A flipper's belt has to run together with the main track beside it. This wheel makes the link: it is fixed to the main track's idler hub and drives the inner edge of the flipper belt.

Datum z = 0 is the hub's end face, outward positive. The hub has a 42 mm bore, in which a ball bearing's outer ring (42 outside) lies 6 mm deep and must be kept from coming out. Around it are four M4 threads on a 51 mm circle. A turning sleeve of 36 mm passes through the middle, and from z = 6 it widens to 52 mm. The flipper's arm starts at z = 13.

The belt begins at z = 3. Its inside runs at 67.55 mm radius, with half-round teeth of 5 mm radius, 3.5 high, 24 to a turn. Its lugs touch the floor at 80 mm radius.

Torque reaches 14 Nm. In a drop the wheel shares 2.5 kN with the 72 mm wide track wheel beside it. Grit and water; 40 a year.

Acetal runs against a cloth-faced belt without grease and doesn't corrode, and at 40 a year it is turned from rod, with the tooth grooves milled afterwards.

A 6 mm spigot enters the hub's bore. It centres the wheel and also holds the bearing in, so no circlip is needed there. Its 39 mm bore clears the turning sleeve.

The web is 3 mm thick, which keeps the heads of M4 flanged button screws, 2.2 mm high, 0.8 mm below the part of the sleeve that widens at z = 6. Cap screws don't fit: their 4 mm heads would hit it. At 14 Nm each of the four screws takes 14 / 0.0255 / 4 = 137 N. Eight 26 mm holes lighten the web.

The rim has 24 grooves of 5.25 mm radius, 0.25 more than the belt's teeth, and 2.3 mm of material stays under them. It ends at z = 12.5, 0.5 short of the arm. A 144 mm flange, 2.5 mm thick, guides the belt's edge and stays 8 mm off the floor.

CAD program (CadQuery, mm):

```python
"""Root wheel."""

import math
import cadquery as cq

CLEAR = {2.5: 2.9, 3: 3.4, 4: 4.5, 5: 5.5, 6: 6.6, 8: 9}
SLIP = 0.05
LEAD = 0.5
BEARINGS = {"6004": (20, 42, 12, 27), "6905": (25, 42, 9, 30), "6805": (25, 37, 7, 28.8), "6802": (15, 24, 5, 17.9), "6801": (12, 21, 5, 14.9)}  # bore, outside, width, inner ring
BELT_PITCH, WHEEL_GROOVES = 18, 24
PITCH_R = BELT_PITCH * WHEEL_GROOVES / math.tau
PLY_DEPTH = 1.2
WHEEL_R = PITCH_R - PLY_DEPTH
TOOTH_R = 5
TOOTH_H = 3.5
TOOTH_PLAY = 0.25
WEB_T = 3
RIM_BORE = 123
WEB_HOLE_D = 26
WEB_HOLE_PCD = 95
IDLER_BEARING_XS = (86, 173)
IDLER_LIP_D = 39
ROOT_PCD = 51
FLIPPER_X, FLIPPER_WHEEL_W, GUIDE_T, GUIDE_D = 188, 12.5, 2.5, 144


def make_root_wheel():
    """Screwed to the idler hub; its spigot holds the outer bearing in."""
    spigot, seat = IDLER_BEARING_XS[1] + BEARINGS["6905"][2] - FLIPPER_X, BEARINGS["6905"][1] - SLIP
    base = cq.Workplane("XY")

    # guide flange, rim and web
    wheel = (
        base.circle(GUIDE_D / 2).extrude(GUIDE_T)
        .faces("<Z").edges().chamfer(LEAD)
        .copyWorkplane(base).circle(WHEEL_R).extrude(FLIPPER_WHEEL_W)
        .copyWorkplane(base.workplane(offset=WEB_T)).circle(RIM_BORE / 2).cutBlind(FLIPPER_WHEEL_W - WEB_T)
        .faces(">Z").edges().chamfer(LEAD)
    )

    # spigot and bore
    wheel = (
        wheel.copyWorkplane(base).circle(seat / 2).extrude(spigot)
        .faces("<Z").edges().chamfer(0.3)
        .copyWorkplane(base).circle(IDLER_LIP_D / 2).cutThruAll()
    )

    # belt grooves, screw holes and web holes
    return (
        wheel.copyWorkplane(base.workplane(offset=GUIDE_T))
        .polarArray(WHEEL_R - TOOTH_H + TOOTH_R, 0, 360, WHEEL_GROOVES)
        .circle(TOOTH_R + TOOTH_PLAY).cutBlind(FLIPPER_WHEEL_W - GUIDE_T)
        .copyWorkplane(base).polarArray(ROOT_PCD / 2, 0, 360, 4).circle(CLEAR[4] / 2).cutThruAll()
        .copyWorkplane(base).polarArray(WEB_HOLE_PCD / 2, 22.5, 360, 8).circle(WEB_HOLE_D / 2).cutThruAll()
    )


result = make_root_wheel()
```
